- Keeps weld current (12 V, 8.8 kA) in a gun's upper arm from reaching the steel and aluminium of its hinge.
- It lies between the arm's flat root and a lever plate, which stand 3 mm apart. One is needed on each side.
- Datum: the hinge axis; x to the rear, z up.
- The lever covers x = -70 to 74 where it faces the arm. The arm's underside is at z = 43; its top slopes from (-76, 204) through (30, 178) to (80, 150). At x = -76 the arm steps out, with a 4 mm fillet at the step's foot.
- Two 26 mm pins pass at (-52, 157) and (48, 71), two M10 bolts at (22, 158) and (-56, 65).
- Lever and arm share a 66 mm round recess at (-8, 113).
- The pins clamp the stack with about 15 kN each, the bolts with up to 25 kN each.
- Damp air, arm at about 55 °C. 300 a year.

At 12 V almost any solid sheet insulates; what counts is that it doesn't creep under the clamp. About 80 kN from pins and bolts over 15,000 mm² is only some 5 MPa, which phenolic laminate carries easily. It comes as 3 mm sheet, the gap's own size, so routing the outline and holes is all the work.

The sheet runs from x = -72 to 76, 2 mm past the lever at each end, and stops where the fillet at the step's foot begins. Its top is level at z = 178; where arm and lever still face each other above that, the 3 mm of air insulates and must be kept clean. Its lower edge is at z = 40, 3 mm below the arm, so dirt has to bridge an edge and not just a line. The rear top corner is cut off along the arm's slope.

Pin holes are 26.5 mm and bolt holes 11 mm: the pins locate the joint, and the sheet only has to go over them. The 66 mm window matches the recess. The sheet is flat and plain, so one piece serves both sides.

CAD program (FreeCAD, mm):

```python
"""Lever insulator, drawn flat with its origin on the hinge axis: y here is the brief's z (up), and z is the sheet's thickness."""

import math

import FreeCAD as App
import Part
from FreeCAD import Vector

CLEAR = {3: 3.4, 4: 4.5, 5: 5.5, 6: 6.6, 8: 9, 10: 11, 12: 13.5}
SHEET = 3  # insulation
ARM_PIN_D = 26
LEVER_WINDOW = ((-8, 113), 66)
ARM_PINS, LEVER_BOLTS = [(-52, 157), (48, 71)], [(22, 158), (-56, 65)]
LEVER_SHEET_OUTLINE = [(-72, 40, 6), (76, 40, 6), (76, 152, 10), (34, 178, 10), (-72, 178, 6)]


def rounded(points):
    """A polygon whose corners take the radii given with them."""
    corners = []
    for i, (x, y, radius) in enumerate(points):
        corner = Vector(x, y, 0)
        before = Vector(*points[i - 1][:2], 0) - corner
        after = Vector(*points[(i + 1) % len(points)][:2], 0) - corner
        before.normalize()
        after.normalize()
        half = before.getAngle(after) / 2
        inward = before + after
        inward.normalize()
        setback = radius / math.tan(half)
        corners.append((
            corner + before * setback,
            corner + inward * (radius / math.sin(half) - radius),
            corner + after * setback,
        ))
    edges = []
    for i, (start, middle, end) in enumerate(corners):
        edges.append(Part.LineSegment(corners[i - 1][2], start).toShape())
        edges.append(Part.Arc(start, middle, end).toShape())
    return Part.Face(Part.Wire(edges))


def cut_sheet(outline, holes, thick=SHEET):
    sheet = rounded(outline).extrude(Vector(0, 0, thick))
    for (x, y), d in holes:
        sheet = sheet.cut(Part.makeCylinder(d / 2, thick + 2, Vector(x, y, -1)))
    return sheet


def make_lever_insulator():
    return cut_sheet(LEVER_SHEET_OUTLINE, [LEVER_WINDOW, *[(p, ARM_PIN_D + 0.5) for p in ARM_PINS], *[(p, CLEAR[10]) for p in LEVER_BOLTS]])


result = make_lever_insulator()
Part.show(result)
```
